- Encloses the spring end of a waist-worn rope drive, and stops two spring caps from coming out.
- Datum: servo axis at the head's top face; y away from the nose, z up.
- The head is 80 wide and 27 high. Its lid ends at y = -50. A block behind the cover ends at y = -60; its top is at z = -4, with M2 inserts at (±36.5, -55.5).
- Two spring barrels, 20.8 across, at z = -14.5. Their axes close towards the nose by 4.8 deg each and are 44 apart at y = -109.
- Along each axis, counted from its nearest point to the servo axis: the cap's 18.1 mm shoulder must stop at 103. Its 9.5 mm neck, with a lock nut 8 across flats, moves out past the nose.
- A spanner must reach each nut, at 99.5 to 102.5, from below with the cover on.
- Each cap presses with about 6 N at its stop.
- Five a year, worn over clothing.

The stops carry only 6 N each, so this is a thin ABS shell that continues the head's 80 x 27 mm profile to y = -109. Sides are 2.5 mm, the nose 2 mm and the floor 1.8 mm.

The roof is 4 mm thick. It runs back over the block to within 0.3 mm of the lid, and two M2 screws in 2 mm counterbores hold it there. Over the barrels it is relieved by 0.2 mm so that it can't rub.

Inside the nose, two round pads stand square to the toed-in barrels and end at 103. They are 16.1 mm across with an 11.2 mm hole. The cap's shoulder lands on the pad, while neck and nut pass through.

Two slots in the floor, 24 x 4.5 mm, lie right under the lock nuts, so rope tension can be set without taking the cover off.

It is printed standing on its nose, with all four walls upright.

The model, in OpenSCAD:

```openscad
// Nose cover.

$fn = 96;

SPRING_OUT = 0.1;
TAKE_UP = 13.9;
CLEAR = 2.4;  // M2 clearance hole, ISO 273
SINK = 4.2;  // M2 counterbore
PLAY = 0.2;  // of a printed hole on what it takes
HEAD_R = 40;
HEAD_H = 27;
NOSE_Y = -109;
LID_T = 4;
TOP_EDGE = 3.5;
LOW_EDGE = 2;
LID_Y = -50;
LUG_Y = -60;
SEAM_GAP = 0.3;
LID_SCREW_X = 36.5;
NOSE_SCREWS = [for (s = [-1, 1]) [s * LID_SCREW_X, -55.5]];
NOSE_WALL = 2;
SHEATH_X = 22;
BARREL_Z = -14.5;
SEAT_Y = -41;
GUIDE_WALL = 1;
SPRING_FITTED = 37.5;
SHIM_T = 0.5;
SPRING_CAP_D = 18.1;
SPRING_CAP_L = 9;
NOSE_HOLE = 11.2;
SPANNER_WAY = [24, 4.5];  // a spanner reaches each lock nut from below, with the nose cover on
DRUM_ROPE_R = 31;
eps = 0.01;

CAP_Y = SEAT_Y - GUIDE_WALL - SPRING_FITTED - SHIM_T;  // a cap's face towards its spring
CAP_STOP = CAP_Y - SPRING_CAP_L - SPRING_OUT - TAKE_UP;
TOE = asin(DRUM_ROPE_R / norm([SHEATH_X, NOSE_Y])) - atan2(SHEATH_X, -NOSE_Y);

module span(x0, x1, y0, y1, z0, z1) {
    translate([x0, y0, z0])
        cube([x1 - x0, y1 - y0, z1 - z0]);
}

// Places on the barrels' axes: z points to the nose.
module on_barrels(y) {
    for (side = [-1, 1])
        rotate([0, 0, -side * TOE])
            translate([side * DRUM_ROPE_R, y, BARREL_Z])
                rotate([90, 0, 0])
                    children();
}

module head_slice(y0, y1) {
    translate([0, y1, 0])
        rotate([90, 0, 0])
            linear_extrude(y1 - y0)
                polygon([
                    [LOW_EDGE - HEAD_R, -HEAD_H],
                    [HEAD_R - LOW_EDGE, -HEAD_H],
                    [HEAD_R, LOW_EDGE - HEAD_H],
                    [HEAD_R, -TOP_EDGE],
                    [HEAD_R - TOP_EDGE, 0],
                    [TOP_EDGE - HEAD_R, 0],
                    [-HEAD_R, -TOP_EDGE],
                    [-HEAD_R, LOW_EDGE - HEAD_H]
                ]);
}

module spanner_way(r = 1) {
    translate([r - SPANNER_WAY[0] / 2, r])
        offset(r = r)
            square([SPANNER_WAY[0] - 2 * r, SPANNER_WAY[1] - 2 * r]);
}

module counterbore_hole() {
    translate([0, 0, -LID_T - 1])
        cylinder(d = CLEAR, h = LID_T + 2);
    translate([0, 0, -2])
        cylinder(d = SINK, h = 3);
}

difference() {
    union() {
        difference() {
            head_slice(NOSE_Y, LID_Y - SEAM_GAP);
            span(-HEAD_R - 1, HEAD_R + 1, LUG_Y - SEAM_GAP, 0, -HEAD_H - 1, -LID_T);
            span(2.5 - HEAD_R, HEAD_R - 2.5, NOSE_Y + NOSE_WALL, 0, 2 - HEAD_H - PLAY, -LID_T);
            span(-DRUM_ROPE_R, DRUM_ROPE_R, NOSE_Y + NOSE_WALL, 0, -LID_T - eps, PLAY - LID_T);  // clears the barrels
        }
        on_barrels(CAP_STOP)  // outer stops of the caps
            cylinder(r = SPRING_CAP_D / 2 - 1, h = NOSE_WALL + 1);
    }

    on_barrels(CAP_STOP)
        translate([0, 0, -eps])
            cylinder(d = NOSE_HOLE, h = CAP_STOP - NOSE_Y + eps);

    for (side = [-1, 1])
        rotate([0, 0, -side * TOE])
            translate([side * DRUM_ROPE_R, CAP_STOP, -HEAD_H - eps])
                linear_extrude(2 + eps)
                    spanner_way();

    for (p = NOSE_SCREWS)
        translate(p)
            counterbore_hole();
}
```
